- Carries the motor of a bench belt grinder above its steel base plate; 150 a year.
- Datum: centre of the base plate's four M8 threads, 63.5 across x 127 front to back.
- Motor: 16 kg, feet drilled for M8 on 76.2 across x 123.8 front to back. That pattern's centre lies 9 behind the datum, and the feet's underside 150 above the base plate.
- A 3/8 in bench bolt comes up through the base plate 20.9 left of the datum and 19.6 in front of it. It must stay reachable.
- All bolts are worked from the rear; the front must be able to take a closing plate.
- Loads: 6.1 Nm of motor torque, and up to 150 N of rearward push 239 above the base plate.
- Abrasive dust, indoors.

The feet must stand 150 up, and stock square tube of 150 gives that height with two flat, parallel faces and no welding of sides. I take mild steel with a 6 wall, sawn 190 long, which covers both bolt patterns lengthwise.

The tube lies front to back, so its open rear end lets a hand and spanner into a room 138 square. There the base bolts, the motor bolts and the bench bolt are all reached. The square front end takes a welded cap.

The top wall has four 9 holes for the feet, set 9 rearward of the four 9 holes in the floor. A 13 hole in the floor passes the bench bolt with room for scatter.

The push of 150 N at 239 tips the tube with 36 Nm. The motor's shaft lies across the tube, so its torque of 6.1 Nm tips the same way and makes it 42 Nm. Over the 127 between bolt rows that is 330 N, or 165 N a bolt, which is little for M8. Powder coat keeps rust off.

The part in CadQuery (millimetres):

```python
"""Motor support. The origin is the tube's middle, 75 above the brief's datum on the base plate; x points right, y rearward."""

import cadquery as cq

CLEAR = {6: 6.6, 8: 9, 10: 11}
BENCH_AT, BENCH_PITCH = (-96, 248), (184.15, 196.85)  # 7.25 x 7.75 in pedestal pattern
FEET_PITCH = (76.2, 123.8)
FEET_BACK = 103.2
MOTOR_X = -64
MOTOR_Y = 375
STAND_W, STAND_L, STAND_WALL, STAND_R = 150, 190, 6, 12
STAND_X, STAND_Y = MOTOR_X - FEET_BACK, 366
STAND_BOLTS, STAND_BENCH_D = (63.5, 127), 13  # reached through the open rear end


def grid(pitch, at=(0, 0)):
    return [(at[0] + i * pitch[0] / 2, at[1] + j * pitch[1] / 2) for i, j in ((-1, -1), (1, -1), (1, 1), (-1, 1))]


FEET_HOLES = grid(FEET_PITCH, (0, MOTOR_Y - STAND_Y))
BENCH_HOLES = grid(BENCH_PITCH, BENCH_AT)
STAND_BENCH_AT = (BENCH_HOLES[3][0] - STAND_X, BENCH_HOLES[3][1] - STAND_Y)


def bore(d, depth, at):
    return cq.Workplane("XY").pushPoints(at).circle(d / 2).extrude(depth)


def square_tube(width, wall, radius, length):
    inner = width - 2 * wall
    outside = cq.Workplane("XY").box(width, length, width).edges("|Y").fillet(radius)
    inside = cq.Workplane("XY").box(inner, length, inner).edges("|Y").fillet(radius - wall)
    return outside.cut(inside)


support = (
    square_tube(STAND_W, STAND_WALL, STAND_R, STAND_L)
    .cut(bore(CLEAR[8], STAND_W, FEET_HOLES))
    .cut(bore(CLEAR[8], -STAND_W, grid(STAND_BOLTS)))
    .cut(bore(STAND_BENCH_D, -STAND_W, [STAND_BENCH_AT]))  # passes a bench bolt
)

result = support
```
